A bundle of greased wires and air hoses, up to 21 mm thick, runs through the hollow input shaft of a robot's reducer. The shaft turns at up to 4,050 rpm and would saw through it. We need a liner that stands still on the slow output side.

Datum: the output's end face. It has two M3 threads, 29 mm either side of the axis. The opening in that face is 38 mm across, and the shaft begins 2.5 mm behind it. The shaft's bore is 36 mm, and the shaft ends, flush with its pulley, 85 mm from the datum. The liner goes in from the output side.

The bundle twists by up to 240° each way and bends away at both ends, so neither mouth may have an edge. It should fill less than half of the bore, so that the wires can roll. Two per robot, 1,600 a year; no oil after assembly.

Acetal slides well against greased wires and, if touched, against the steel shaft. At this number a thin tube with a flange is injection moulded.

The tube is 35 mm across at the flange, which leaves 0.5 mm all round in the shaft. It tapers by 0.5° a side so that it leaves the mould, and the gap grows toward the far end. With a 1.3 mm wall the narrowest bore is 30.9 mm, and a 21 mm bundle fills 46% of it.

The flange is 66 mm across and 2.5 mm thick, with two screw holes. Its mouth is moulded as a bell of 4 mm radius. The far mouth needs the same bell, but a flared end would not pass the shaft. So the tail is moulded straight and flared with a hot die once it is through. It then cannot come out again, and a worn sleeve has to be cut.

The part in CadQuery (millimetres):

```python
"""Cable sleeve 32. Both mouths are bells: the flange's is moulded, and the tail is flared with a hot die once it is through the shaft.

z = 0 is the flange's free face; the output's end face lies at z = 2.5, and the tube runs up from there through the shaft.
"""

import math
import cadquery as cq

CLEAR = {3: 3.4, 4: 4.5, 5: 5.5, 6: 6.6, 8: 9, 12: 13.5}
REDUCER_L, PILOT_H, SHAFT, HOLLOW = 48, 6, 45, 36
PULLEY_WIDTH, PULLEY_HUB_T, PULLEY_START = 13, 8, 8.5  # start: from the motor's face or the reducer's seat
SPIGOT_L = 1.5
SLEEVE_GAP, SLEEVE_FLANGE_T, SLEEVE_DRAFT, SLEEVE_BELL, SLEEVE_WALL = 0.5, 2.5, 0.5, 4, 1.3

pulley_l = PULLEY_HUB_T + PULLEY_WIDTH + SPIGOT_L
shaft_end = PULLEY_START + pulley_l
sleeve_screws = [(0, side * (SHAFT / 2 + 6.5)) for side in (-1, 1)]

# Its outside radius at the flange and at the shaft's end, and the length to there.
flange, lean = SHAFT / 2 + 10.5, math.tan(math.radians(SLEEVE_DRAFT))
r, length = HOLLOW / 2 - SLEEVE_GAP, SLEEVE_FLANGE_T + PILOT_H + REDUCER_L + shaft_end
tip = r - (length - SLEEVE_FLANGE_T) * lean

# the tail's flare: two quarter arcs about one centre
flare_x = tip - SLEEVE_WALL + SLEEVE_BELL
flare_r = SLEEVE_BELL - SLEEVE_WALL
diagonal = math.sqrt(0.5)

sleeve = (
    cq.Workplane("XZ")
    .moveTo(r - SLEEVE_WALL + SLEEVE_FLANGE_T * lean, 0)
    .lineTo(flange, 0)
    .lineTo(flange - 0.1, SLEEVE_FLANGE_T)
    .lineTo(r, SLEEVE_FLANGE_T)
    .lineTo(tip, length)
    .threePointArc(
        (flare_x - flare_r * diagonal, length + flare_r * diagonal),
        (flare_x, length + flare_r),
    )
    .lineTo(flare_x, length + SLEEVE_BELL)
    .threePointArc(
        (flare_x - SLEEVE_BELL * diagonal, length + SLEEVE_BELL * diagonal),
        (tip - SLEEVE_WALL, length),
    )
    .close()
    .revolve(360, (0, 0, 0), (0, 1, 0))
)

# the tube's root on the flange, and the flange's bell
sleeve = sleeve.faces("+Z").edges(cq.selectors.RadiusNthSelector(0)).fillet(1)
sleeve = sleeve.faces("<Z").edges(cq.selectors.RadiusNthSelector(0)).fillet(SLEEVE_BELL)

screw_holes = (
    cq.Workplane("XY", origin=(0, 0, -1))
    .pushPoints(sleeve_screws)
    .circle(CLEAR[3] / 2)
    .extrude(SLEEVE_FLANGE_T + 2)
)

result = sleeve.cut(screw_holes)
```
